The heated chamber of a laboratory cabinet stands on four legs on a base of 1.5 mm steel sheet. The sheet is carried along its two sides and sags between them. We need a stiffener for its underside, one for each pair of legs.

- Datum: the line through a pair's two leg screws, which lie 210 mm either side of the middle. Their 8 mm heads are on the underside.
- Each leg presses down with up to 170 N, over 20 mm either side of that line. Its upright, which brings the load down, stands 13 mm nearer the middle than its screw.
- The base's side flanges are 625 mm apart inside, with 1.5 mm bend radii, and hang 13 mm below the underside. Nothing may show below them.
- At one stiffener a cable-clip screw comes through, 35 mm from the line and 118 mm from the middle. Its tip reaches 5.6 mm below the underside.
- It is joined to the base for good, before painting.
- 4,000 a year.

The load bends the base across its width: 170 N at about 115 mm from the side, under the leg's upright, makes 19,600 N mm. A 100 mm strip of the flat base has a section modulus of 37.5 mm³ and would see 520 MPa, so depth is needed, and there are 13 mm of it.

I bend a top hat from 1 mm DC01, which spot-welds easily to the base and is painted with it. It is 12 mm deep and 30 wide, with 10 mm brims for the welds. Its modulus is about 245 mm³, so the stress falls to some 80 MPa, under six tenths of what this steel bears at least.

The hat is open towards the base, so the clip screw's tip ends in the hollow, which is 11 mm deep. At 620 mm long it stops short of the flanges' bends. Placed with its middle 32 mm from the screw line, it clears the heads by 3 mm while the legs' feet still overlap its brim. Laser and brake do it with no special tool.

The part in CadQuery (millimetres):

```python
"""Base rib, drawn upside down: its brims, on z = 0, go against the base's underside.

It runs along y; its middle, x = 0, lies 32 mm from the screw line.
"""

import cadquery as cq

WIDTH = 630
SHEET = 1

width = 30
height = 12
brim = 10
length = WIDTH - 10

a = width / 2

# Half of the bent section; radius SHEET inside the bends, 2 * SHEET outside
result = (
    cq.Workplane("XZ")
    .moveTo(0, height)
    .lineTo(a - 2 * SHEET, height)
    .tangentArcPoint((a, height - 2 * SHEET), relative=False)
    .lineTo(a, 2 * SHEET)
    .tangentArcPoint((a + SHEET, SHEET), relative=False)
    .lineTo(a + brim, SHEET)
    .lineTo(a + brim, 0)
    .lineTo(a + SHEET, 0)
    .tangentArcPoint((a - SHEET, 2 * SHEET), relative=False)
    .lineTo(a - SHEET, height - 2 * SHEET)
    .tangentArcPoint((a - 2 * SHEET, height - SHEET), relative=False)
    .lineTo(0, height - SHEET)
    .mirrorY()
    .extrude(length / 2, both=True)
)
```
